A drone's satellite receiver is a flat disc, 87 mm across and 55 g, which sits above a small platform and must stay level. This part holds it there.

- The platform is 2.5 mm thick, with a 3.4 mm hole at its centre, directly under the disc's.
- Lightening slots leave a solid cross round the hole, with arms 16 and 20 mm wide.
- Screw heads 3 mm high stand on the platform under the disc's rim and must not touch it.
- The disc has a smooth underside with an adhesive pad and no holes.
- The receiver contains a compass, so the part may not be magnetic.
- Outdoor use in damp; 100 a year.

The compass rules out a steel part, so the stem is aluminium 6061-T6, turned from bar and anodised against damp.

Its two ends have different jobs. The foot is 15 mm across and stands wholly on the solid cross between the slots. The top widens to 20 mm, because the disc is held only by its adhesive pad, and that gives it 314 mm² to stick to. A cone joins the two, so the whole outside is turned from one end.

The height is 10.5 mm, which holds the disc 7.5 mm clear of the screw heads. One M3 thread, 6.5 mm deep, comes up from below. A screw 8 mm long passes the 2.5 mm platform and reaches 5.5 mm into it. Its tip ends 5 mm below the disc, so the screw must be non-magnetic too: titanium, not the usual blackened steel. The thread stops short of the top, so the bonding face stays whole.

The part in CadQuery (millimetres):

```python
"""Disc stem."""

import cadquery as cq

PITCH = 0.5
STEM_D, STEM_TOP_D, STEM_H, STEM_TAP = 15, 20, 10.5, 6.5

STEM = [(STEM_D / 2 - 0.3, 0), (STEM_D / 2, 0.3), (STEM_D / 2, STEM_H - 5), (STEM_TOP_D / 2, STEM_H - 1.5), (STEM_TOP_D / 2, STEM_H)]

stem = (
    cq.Workplane("XZ")
    .polyline([(0, 0), *STEM, (0, STEM_H)])
    .close()
    .revolve(360, (0, 0, 0), (0, 1, 0))
    # blind M3 tapped hole from below
    .faces("<Z")
    .workplane(origin=(0, 0, 0))
    .cboreHole(3 - PITCH, 3, STEM_TAP, depth=STEM_TAP + 3 * PITCH)
)

result = stem
```
